- Cables rise through a fixed steel tube in the turning base joint of a robot; this part keeps them off the steel.
- The tube has a 60 mm bore and is 141 mm long. Datum: its lower end.
- The bundle is about 42 mm across and twists by up to 170° each way. It bends away at both ends.
- Connector inserts 29 mm across must pass one at a time, beside leads already through.
- With this part in place, the tube is pushed up through a lip seal for a 70 mm shaft.
- Yearly need: 3,000.

Cables that twist against steel edges wear through, so the tube gets a smooth plastic lining. PA6 slides well on cable jackets. The piece is round all over, so it is turned from cast tube.

The outside is 60.08 mm, a light press in the 60 mm bore, so it needs no screws. The 52 mm bore leaves a 4 mm wall and room for the 42 mm bundle. Wear is worst where the cables bend away, so the liner covers both ends of the steel: it stands 4 mm out below, and a collar 5 mm high covers the upper rim. Both mouths are flared by 2.5 mm. The collar is 68 mm across, so it passes through the 70 mm seal ahead of the tube, and it also stops the liner when it is pressed in.

The part in CadQuery (millimetres):

```python
"""Sleeve liner. Z points up; z = 0 lies 5 above the steel tube's lower end."""

import cadquery as cq

LEAD, FLARE = 0.6, 2.5  # lead-in chamfers; mouths that cables leave
SLEEVE_OD = 70
SLEEVE_BORE = 60
SLEEVE_Z = 134
SLEEVE_TOP = 270
SLEEVE_LINER_BORE = 52

LINER_TOP = SLEEVE_TOP - SLEEVE_Z
BOTTOM, TOP = -9, LINER_TOP + 5
BODY_R = (SLEEVE_BORE + 0.08) / 2
COLLAR_R = (SLEEVE_OD - 2) / 2
BORE_R = SLEEVE_LINER_BORE / 2

# it keeps the leads off the steel
result = (
    cq.Workplane("XZ")
    .polyline(
        [
            (BODY_R - LEAD, BOTTOM),
            (BODY_R, BOTTOM + LEAD),
            (BODY_R, LINER_TOP),
            (COLLAR_R - LEAD, LINER_TOP),
            (COLLAR_R, LINER_TOP + LEAD),
            (COLLAR_R, TOP - LEAD),
            (COLLAR_R - LEAD, TOP),
            (BORE_R + FLARE, TOP),
            (BORE_R, TOP - FLARE),
            (BORE_R, BOTTOM + FLARE),
            (BORE_R + FLARE, BOTTOM),
        ]
    )
    .close()
    .revolve(360, (0, 0), (0, 1))
)
```
